Each tail boom of an unmanned aircraft is a tube that slides through two supports under the wing. You have the rear one: two per aircraft, 200 a year.

Datum: the tube's axis. The tube is 36 mm in diameter and must slide in and out by hand when the aircraft is rigged. The wing's lower skin is 48.3 mm above the axis at the front of your part and rises 1.2° aft. An M5 bolt comes down through the wing on the tube's centre plane and reaches about 12 mm below the skin.

A fairing surrounds the part and leaves 44 mm across and 14 mm along the tube.

Tail loads pull it down, or push it up, with 786 N. The other support is 152 mm ahead and shares the bending, so this one only has to hold the tube up and down. It works outdoors. Weight matters, but play at the tube would shake the tail.

The bore's fit and its height under the wing both matter, so I mill the part from 12 mm 6061-T6 plate and bore it in the same setting.

A ring of 43 mm surrounds a 36.1 mm bore: 0.1 mm of play, and a 0.8 mm chamfer at one end to lead the tube in. Its two sides have 2 × 3.45 × 12 = 83 mm² between them, so 786 N gives about 9.5 MPa of direct stress. Bending counts for far more: if the tube pulled on a single line at the ring's bottom, 0.318 × 786 N × 19.8 mm = 4950 N·mm on a section of 12 × 3.45² / 6 = 23.8 mm³ would give about 208 MPa. 6061-T6 yields at about 240 MPa, so the ring holds, but it has no metal to spare.

A 12 mm wide post rises to a foot 40 mm wide and at least 6 thick, which spreads the upward push on the wing's thin skin. The foot's face follows the skin's slope: it is 48.2 mm above the axis at the front, so it fits under the skin's lowest point, and 48.44 mm at the back. A face parallel to the tube would leave the gap 0.24 mm wider at the back. The bolt would tilt the part to close it, and 0.1 mm of play in a 12 mm long bore allows only 0.5°: the tube would jam. The thread stays square to the tube. I mill the face with the part's front up, in steps of 0.5 mm down and 0.01 mm out, so it is cut in the same setting as the bore. Fillets of 4 mm join post, ring and foot.

The M5 thread runs 14 mm down the post, enough for the whole bolt end. Ring and foot stay within 43 mm, inside the fairing.

CAD program (CadQuery, mm):

```python
"""Rear hanger: x across, y up from the tube's axis, z aft from the front face."""

import math
import cadquery as cq

BOND = 0.1      # the tube's play in the bore
WING_X, WING_Z, INCIDENCE = 919, 526, 2
SKIN = 1                                # birch aircraft plywood with its grain at 45 degrees to the span, for torsion
ROOT_CHORD = 400
WING_THICK, WING_CAMBER = 0.13, 0.036   # of the chord
WEDGE = 0.7                             # aft of this share of the chord both faces are flat
BOOM_X, BOOM_Y, BOOM_Z, BOOM_PITCH = 1330, 681, 461, 0.3
HANGERS_X = (170, 322)                         # the rear hanger's bolt shows on top
BOOM_D = 36
HANGER_D, HANGER_T, HANGER_FOOT, HANGER_THREAD = 43, 12, (40, 6), 14
WING = cq.Location((WING_X, 0, WING_Z), (0, 1, 0), INCIDENCE)
BOOM = cq.Location((BOOM_X, BOOM_Y, BOOM_Z), (0, 1, 0), BOOM_PITCH)


def foil(chord, thick, camber, u, side, out=0.0):
    """A point (x, z) of an aerofoil with a NACA four-digit nose, whose skin is SKIN thick: on the skin's inside, or out from it. u runs from 0 at the nose to 1 at the tail; side 1 is the upper face."""
    def on(v):
        f = v * v
        hump = lambda crest: 1 - (min(f, WEDGE) - crest) * (min(f, WEDGE) - crest + 2 * max(f - WEDGE, 0)) / ((WEDGE - crest) * (2 - WEDGE - crest))
        nose = 5 * (0.2969 * v - math.copysign(0.126 * f + 0.3516 * f ** 2 - 0.2843 * f ** 3 + 0.1036 * f ** 4, v))
        half = thick * (nose if f < 0.3 else hump(0.3) / 2)
        mean = camber * (1 - (f / 0.4 - 1) ** 2 if f < 0.4 else hump(0.4))
        return SKIN + (chord - SKIN) * f, (chord - SKIN) * (mean + side * half)
    (x, z), (xa, za), (xb, zb) = on(u), on(u - 1e-4), on(u + 1e-4)
    run = math.hypot(xb - xa, zb - za)
    return (x, side * out) if u >= 1 else (x - side * out * (zb - za) / run, z + side * out * (xb - xa) / run)


def foil_u(chord, x):
    return math.sqrt((x - SKIN) / (chord - SKIN))


def centre_foil(y):
    """Leading edge, chord, thickness and camber of a panel at y."""
    return 0, ROOT_CHORD, WING_THICK, WING_CAMBER


def surface(panel, x, y, side, out=0.0):
    """A point on the inside of a panel's upper (1) or lower (-1) skin, or out from it."""
    lead, chord, thick, camber = panel(y)
    along, z = foil(chord, thick, camber, foil_u(chord, x - lead), side, out)
    return lead + along, y, z


def at(place, x=0.0, y=0.0, z=0.0):
    return cq.Vector(*(place * cq.Location((x, y, z))).toTuple()[0])


WING_IN_BOOM = BOOM.inverse * WING * cq.Location((0, BOOM_Y, 0))


def skin_over(x):
    """The wing's lower skin at a hanger's front and back, in the boom's frame."""
    return [at(WING_IN_BOOM, *surface(centre_foil, x + along, 0, -1, SKIN)) for along in (-HANGER_T / 2, HANGER_T / 2)]


def hanger_foot(x):
    """How high above the tube's axis a hanger meets the wing's lower skin."""
    front, back = skin_over(x)
    return math.floor(10 * min(front.z, back.z)) / 10


def foot_slope(x):
    """How steeply the wing's lower skin rises aft over a hanger, in degrees to the tube."""
    front, back = skin_over(x)
    return math.degrees(math.atan2(back.z - front.z, back.x - front.x))


def hanger_blank(high):
    """A ring round the tube, a post and a foot, which has 1 mm to spare for its sloped face."""
    wide, thick = HANGER_FOOT
    post = cq.Workplane("XY").box(HANGER_T, high, HANGER_T, centered=(True, False, False))
    sole = cq.Workplane("XY", origin=(0, high - thick, 0)).box(wide, thick + 1, HANGER_T, centered=(True, False, False))
    return (
        cq.Workplane("XY")
        .circle(HANGER_D / 2)
        .extrude(HANGER_T)
        .union(post)
        .union(sole)
        .edges("|Z")
        .filter(lambda e: abs(abs(e.Center().x) - HANGER_T / 2) < 0.01)
        .fillet(4)
    )


foot, slope = hanger_foot(HANGERS_X[1]), foot_slope(HANGERS_X[1])

bore = BOOM_D + BOND

# The foot's face lies along the skin, so that the bolt doesn't tilt the bore
above = (
    cq.Workplane("XY", origin=(0, 0, -2))
    .box(50, 3, 16, centered=(True, False, False))
    .rotate((0, 0, 0), (1, 0, 0), -slope)
    .translate((0, foot, 0))
)

result = (
    hanger_blank(foot)
    .cut(above)
    .copyWorkplane(cq.Workplane("XY", origin=(0, 0, HANGER_T)))
    .cskHole(bore, bore + 1.6, 90)
    .copyWorkplane(cq.Workplane("ZX", origin=(0, foot + 1, HANGER_T / 2)))
    .cboreHole(4.2, 5, HANGER_THREAD + 1, HANGER_THREAD + 3 + 1)
)
```
